Design the rear part of the floor under a gear cutting machine's enclosure. It leads cutting oil back into the bed.

Zero is the machine centre at the bed's top; x runs right, y rearward.

- **Front part:** joins yours, oil-tight, along y = 340. One sheet would be too narrow for both.
- **Left:** the next tray begins at x = -290.
- **Bed:** flat to x = 1000 and y = 870. Chute, slide and a cast kerb need it open to y = 600 and x = 980.
- **Enclosure:** stands on the floor, with walls at y = 1270 and x = 1550. A pipe along the right wall sends jets of cutting oil leftward over the floor.
- **Brackets:** two, at x = 208 and 818, reach y = 1220. Their tops follow a plane that leaves bed level at y = 700 and is 112 mm up at y = 1270. A level one at y = 682 reaches x = 1490.
- **Passing through:** four 14 mm lines near x = 690, y = 1120; a 42 mm hose at x = -240, y = 1130.

Bond it electrically to the bed. Thirty a year.

Oil should run off the rear overhang by itself, so the sheet follows the brackets: level on the bed, then one fold at y = 700 and a slope of atan(112 / 570) = 11 degrees up to the rear wall.

The opening's edges lie at y = 620 and x = 982, just clear of chute and bed parts. This leaves an L: a strip 1840 mm long behind the opening, and an arm at the right that reaches forward to the front part. Only the arm meets the seam, so the butt weld is 1550 - 982 = 568 mm long. The arm is level over that width, so it doesn't drain by itself: the jets from the right wall must wash its oil and chips to the opening.

I use 3.04 mm S235, because the enclosure stands on an overhang 400 mm behind the bed, with brackets 610 mm apart. The sheet is laser cut, folded, welded to the front part and then powder-coated, as welding would burn the coating.

Six M8 bolts hold it to the brackets and three M6 screws to the bed. Its joints with the bed and the left tray are bedded in oil-proof sealant, as oil would creep under a dry sheet. An M5 screw on a spot left bare makes the earth bond. Cables and hoses pass through sealed glands.

CAD program (FreeCAD, mm):

```python
"""Rear work tray. Here z counts from the shop floor, so the bed's top, the brief's zero, lies at z = 608."""

import math
import FreeCAD as App
import Part
from FreeCAD import Vector

SHEET_X = Vector(1, 0, 0)
CLEAR = {5: 5.5, 6: 6.6, 8: 9}
BED_TOP = 608
BED_X = (-1400, 1000)
BED_Y = (-530, 870)
BED_WALL = 28
WELL_HATCH = (683, 952)
HOUSING_Z = (-700, -290)
HOOD_X = (-1450, 1550)
HOOD_Y = (-930, 1270)
HOOD_EDGE = 720
SEAM_X = -292
SKIN_FEET = (-810, 1220)
TRAY, TRAY_FLAT, TRAY_GAP_Y = 3.04, (-500, 700), (-420, 620)
TRAY_SEAM = 340  # the work tray is wider than a sheet, and is butt welded from two
SLOPE = math.atan((HOOD_EDGE - BED_TOP) / (HOOD_Y[1] - TRAY_FLAT[1]))


def on_tray(x, y):
    """A frame on the tray's underside, its z square to the sheet."""
    angle = SLOPE if y > TRAY_FLAT[1] else 0
    z = BED_TOP + math.tan(angle) * (y - TRAY_FLAT[1])
    return App.Placement(Vector(x, y, z), App.Rotation(SHEET_X, math.degrees(angle)))


def holes(d, places):
    """Cutters through the sheet at each (x, y) of its underside."""
    cutters = []
    for x, y in places:
        cutter = Part.makeCylinder(d / 2, TRAY + 4, Vector(0, 0, -2))
        cutter.Placement = on_tray(x, y)
        cutters.append(cutter)
    return cutters


def seat(x, y):
    """Returns (x, y) unchanged; not used."""
    return x, y


REAR_GUSSETS = (250, 860)
END_GUSSET = 640
TRAY_BOLTS = [(x - 42, BED_Y[1] + reach) for x in REAR_GUSSETS for reach in (70, 250)]
TRAY_BOLTS += [(BED_X[1] + reach, END_GUSSET + 42) for reach in (70, 250)]
TRAY_SCREWS = [(x, 675) for x in (-262, 400, 930)]
BED_EARTH = (975, 680)  # on a bare spot; the screw bonds the tray and the bed
WORK_SKIN_SCREWS = [(x, SKIN_FEET[1] + 20) for x in (-200, 350, 750, 1150, 1480)]
WALL_SCREW = (HOOD_X[1] - 24, 580)
TRAY_GLANDS = [(x, 1120) for x in (600, 660, 720, 780)]
HOSE_GLAND = (-240, 1130)  # cutting oil

# Section of the folded sheet, with an inside bend radius of one thickness
x = HOUSING_Z[1]
bend = Vector(x, TRAY_FLAT[1] - 2 * TRAY * math.tan(SLOPE / 2), BED_TOP + 2 * TRAY)


def bend_points(radius):
    return [bend + Vector(0, radius * math.sin(a), -radius * math.cos(a)) for a in (0, SLOPE / 2, SLOPE)]


outside = bend_points(2 * TRAY)
inside = bend_points(TRAY)
seam_low = Vector(x, TRAY_SEAM, BED_TOP)
seam_high = Vector(x, TRAY_SEAM, BED_TOP + TRAY)
edge_low = Vector(x, HOOD_Y[1], HOOD_EDGE)
edge_high = edge_low + Vector(0, -TRAY * math.sin(SLOPE), TRAY * math.cos(SLOPE))

section = Part.Wire([
    Part.LineSegment(seam_low, outside[0]).toShape(),
    Part.Arc(*outside).toShape(),
    Part.LineSegment(outside[2], edge_low).toShape(),
    Part.LineSegment(edge_low, edge_high).toShape(),
    Part.LineSegment(edge_high, inside[2]).toShape(),
    Part.Arc(*inside[::-1]).toShape(),
    Part.LineSegment(inside[0], seam_high).toShape(),
    Part.LineSegment(seam_high, seam_low).toShape(),
])
sheet = Part.Face(section).extrude(Vector(HOOD_X[1] - x, 0, 0))

# Opening over the bed
gap_x = (SEAM_X - 30, WELL_HATCH[1] + BED_WALL + 2)
gap = Part.makeBox(gap_x[1] - gap_x[0], TRAY_GAP_Y[1] - TRAY_GAP_Y[0], HOOD_EDGE - BED_TOP + 10,
                   Vector(gap_x[0], TRAY_GAP_Y[0], BED_TOP - 10))
gap = gap.makeFillet(20, [e for e in gap.Edges if e.BoundBox.ZLength > 1])
sheet = sheet.cut(gap)

cutters = holes(CLEAR[6], TRAY_SCREWS + WORK_SKIN_SCREWS + [WALL_SCREW])
cutters += holes(CLEAR[5], [BED_EARTH])
cutters += holes(CLEAR[8], TRAY_BOLTS)
cutters += holes(20 + 0.5, TRAY_GLANDS)
cutters += holes(50 + 0.5, [HOSE_GLAND])

# Seats on the sloping sheet lie square above these underside points
result = sheet.cut(cutters)
Part.show(result)
```
